Between the two wrist actuators of a fruit-picking arm we need a bracket that hangs the camera and cutting head from the forearm.

The upper actuator's flange faces down. Take its centre as datum. The lower actuator sits in the head, with its axis level, 80 mm below the datum; its flange faces outward, 57 mm to one side. Both flanges are 30 mm across with an 11 mm bore and four M3 threads on a 22 mm circle. The forearm's underside lies 3 mm above the datum. Round each flange sit four screw heads, 5.7 mm across on a 44 mm circle; they end 1.35 mm short of the upper flange's face and 2.35 mm short of the lower one's.

The head tilts 45° up and 75° down. Its top sweeps 61 mm round that axis, and it reaches 52 mm to each side of the datum. Two cables, 5 and 3.8 mm thick, run from bore to bore. Their ends are already fitted, so they can't be threaded through a closed duct.

The head weighs about 1 kg. If it comes down on something, up to 817 N lifts it, in line with the upper axis. Humid air, leaves, hands. 100 a year.

One-sided support means bending: 817 N, 66 mm from the middle of the upright, is 54 N m. An upright 52 wide and 18 thick, less a 5.8 mm cable groove and two 8 mm screw pockets, sees 54,000 / (30.2 x 18² / 6) = 33 MPa. Sintered PA12 breaks at about 48, so nylon is strong enough. At 100 a year it also gives the curved groove with no mould and no second set-up.

The groove runs from bore to bore and is open toward the head, so the cables are laid in from inside. Outside, a 3 mm wall covers them. Along the top they fill 8.8 of the groove's 11 mm, and the head passes 1 mm under its open side, so a cable that sagged there would get caught. A strip of the same nylon, 66 x 26 x 2 mm with its corners rounded to 2 mm like the recess's, therefore closes the top from below. It lies flush in a recess, held by three countersunk 2.2 x 6.5 mm screws, and leaves 9 mm for the cables. It starts behind the upper bore, where the cables turn, and ends 52 mm out, as far as the head reaches; the upper flange's four screw pockets lie under it. So it goes on after those screws and the cables, and before the head. The recess thins the top to 16 mm. At its outer end 817 N x 52 mm makes 42,500 / (46.2 x 16² / 6) = 22 MPa, less than in the upright. The top is 18 mm thick too, which leaves 62 mm down to the tilt axis, 1 mm more than the head's sweep.

Round each flange a low collar with a 30.4 mm recess centres the part. Nylon creeps under a screw head, so each M3 screw clamps through a pressed-in steel sleeve. The heads sit in deep pockets, clear of leaves.

The model, in OpenSCAD:

```openscad
// Yoke.

$fn = 96;
eps = 0.01;

LEAD_IN = 0.5;  // the chamfer at a seat's mouth
FOREARM_W = 68;
SHELL_WALL = 3;
FLANGE_D = 30;
FLANGE_L = 8;
FLANGE_PCD = 22;
WRIST_BORE = 11;
YOKE_T = 18;
YOKE_W = 52;
YOKE_DROP = 80;
// the screws of yoke and head clamp through flanged steel sleeves
LIMITER = [3.3, 5, 6];
LIMITER_FLANGE = [7.5, 1];
// the head's two leads are laid into the yoke from inside
GROOVE_W = 5.8;
GROOVE_ROOF = 7;
GROOVE_WALL = 3;
// a strip under the top keeps the leads off the head: its width, length and thickness, and its middle
YOKE_COVER = [26, 66, 2];
YOKE_COVER_Y = 19;
HEAD_W = 104;
YOKE_Y = HEAD_W / 2 - SHELL_WALL + FLANGE_L;
YOKE_GRIP = LIMITER[2] + LIMITER_FLANGE[1];
YOKE_COVER_SCREWS = [[0, -11], [9, 18], [-9, 46]];  // clear of bore, pockets and groove
PILOT_H = 1.5;

outer = YOKE_Y + YOKE_T;
r = WRIST_BORE / 2;
wall = outer - GROOVE_WALL;

function arc(centre, radius, from, to, steps = 24) =
    [for (k = [0 : steps])
        let (a = from + (to - from) * k / steps)
        centre + radius * [cos(a), sin(a)]];

module disc(d, z0, z1) {
    translate([0, 0, z0]) cylinder(d = d, h = z1 - z0);
}

// Extrudes a profile drawn in y and z, evenly about x = 0.
module extrude_side(width) {
    rotate([90, 0, 90]) linear_extrude(width, center = true) children();
}

// Both flange faces, with z pointing out of the yoke.
module on_flanges() {
    children();
    translate([0, YOKE_Y, -YOKE_DROP]) rotate([90, 0, 0]) children();
}

module side() {
    polygon(concat(
        [[0, 0], [0, -YOKE_T]],
        arc([YOKE_Y - 3, -YOKE_T - 3], 3, 90, 0),
        [[YOKE_Y, -YOKE_DROP], [outer, -YOKE_DROP]],
        arc([outer - 16, -16], 16, 0, 90)
    ));
}

// A pilot round a flange, with a lead-in at its mouth.
module pilot() {
    seat = (FLANGE_D + 0.4) / 2;
    rim = (FLANGE_D + 6) / 2;
    rotate_extrude()
        polygon([
            [seat, -1], [rim, -1], [rim, PILOT_H],
            [seat + LEAD_IN, PILOT_H], [seat, PILOT_H - LEAD_IN]
        ]);
}

module groove() {
    polygon(concat(
        [[0, 6], [0, -YOKE_DROP - r]],
        arc([wall - 8, -YOKE_DROP - r + 8], 8, -90, 0),
        arc([wall - 12, -GROOVE_ROOF - 12], 12, 0, 90),
        arc([r + 12, -GROOVE_ROOF + 12], 12, 270, 180),
        [[r, 6]]
    ));
}

module limiter_seats() {
    shoulder = -YOKE_GRIP + LIMITER_FLANGE[1];
    for (a = [45 : 90 : 315])
        rotate([0, 0, a]) translate([FLANGE_PCD / 2, 0, 0]) {
            disc(LIMITER[1] - 0.08, shoulder - eps, eps);  // the sleeve's knurl bites
            disc(LIMITER_FLANGE[0] + 0.5, -YOKE_GRIP - YOKE_T, shoulder);
        }
}

difference() {
    union() {
        extrude_side(YOKE_W) side();
        disc(FOREARM_W, -YOKE_T, 0);
        translate([0, YOKE_Y, -YOKE_DROP]) rotate([-90, 0, 0]) disc(YOKE_W, 0, YOKE_T);
        on_flanges() pilot();
    }

    extrude_side(GROOVE_W) groove();
    disc(WRIST_BORE, -YOKE_T - eps, eps);

    // the strip's recess, with 0.2 play all round
    translate([0, YOKE_COVER_Y, -YOKE_T - eps])
        linear_extrude(YOKE_COVER[2] + eps)
            offset(r = 2)
                square([YOKE_COVER[0] + 0.4 - 4, YOKE_COVER[1] + 0.4 - 4], center = true);

    for (p = YOKE_COVER_SCREWS)
        translate(p) disc(1.7, -YOKE_T - eps, -YOKE_T + 8);

    on_flanges() limiter_seats();
}
```
